This is the tyre of a 14 g toy car that has very little power, so it must grip a smooth floor and roll easily. The wheel rim is a plain cylinder, 8.2 mm across and 4.6 mm wide, with 0.3 mm rounded edges and no flanges. The tyre has to stay on it by itself.

Outside diameter is to be about 13 mm, because the gearing is set for that. The nearest part of the chassis is 7.5 mm from the axle's centre. The driven pair carries about half the weight and passes on up to 0.09 mN m in total. Indoor use, some salt water. There are four per car, so 400,000 a year.

Grip comes first. At stall the driven pair pushes with 0.09 mN m / 6.5 mm = 14 mN, under a load of about 70 mN. That needs a friction coefficient of 0.2, which a soft TPE should give on a clean floor.

The rim has no flanges, so stretch has to hold the ring. A 7.7 mm bore on 8.2 mm is 6.5% of stretch. The moulded outside is 13 mm and grows to about 13.3 on the rim, still well inside the 7.5 mm radius.

The tread is smooth, with 0.7 mm shoulders. Injection moulding is quick, and TPE needs no curing. I part the mould at the inner shoulder, so flash stays off the tread. The bore's edges are rounded by 0.3 mm.

The part in FreeCAD (millimetres):

```python
"""Tyre."""

import FreeCAD as App
import Part
from FreeCAD import Vector

SEAM = 0.3  # radius of broken edges
TYRE_D, TYRE_W, TYRE_EDGE = 13, 4.6, 0.7
TYRE_STRETCH = 0.5
RIM_D = 8.2


def rims(shape, radius):
    """The circular edges of the given radius."""
    return [e for e in shape.Edges
            if isinstance(e.Curve, Part.Circle) and abs(e.Curve.Radius - radius) < 1e-4]


def make_tyre():
    bore = (RIM_D - TYRE_STRETCH) / 2
    part = Part.makeCylinder(TYRE_D / 2, TYRE_W).cut(Part.makeCylinder(bore, TYRE_W))
    part = part.makeFillet(TYRE_EDGE, rims(part, TYRE_D / 2))
    part = part.makeFillet(SEAM, rims(part, bore))
    return part


result = make_tyre()
Part.show(result)
```
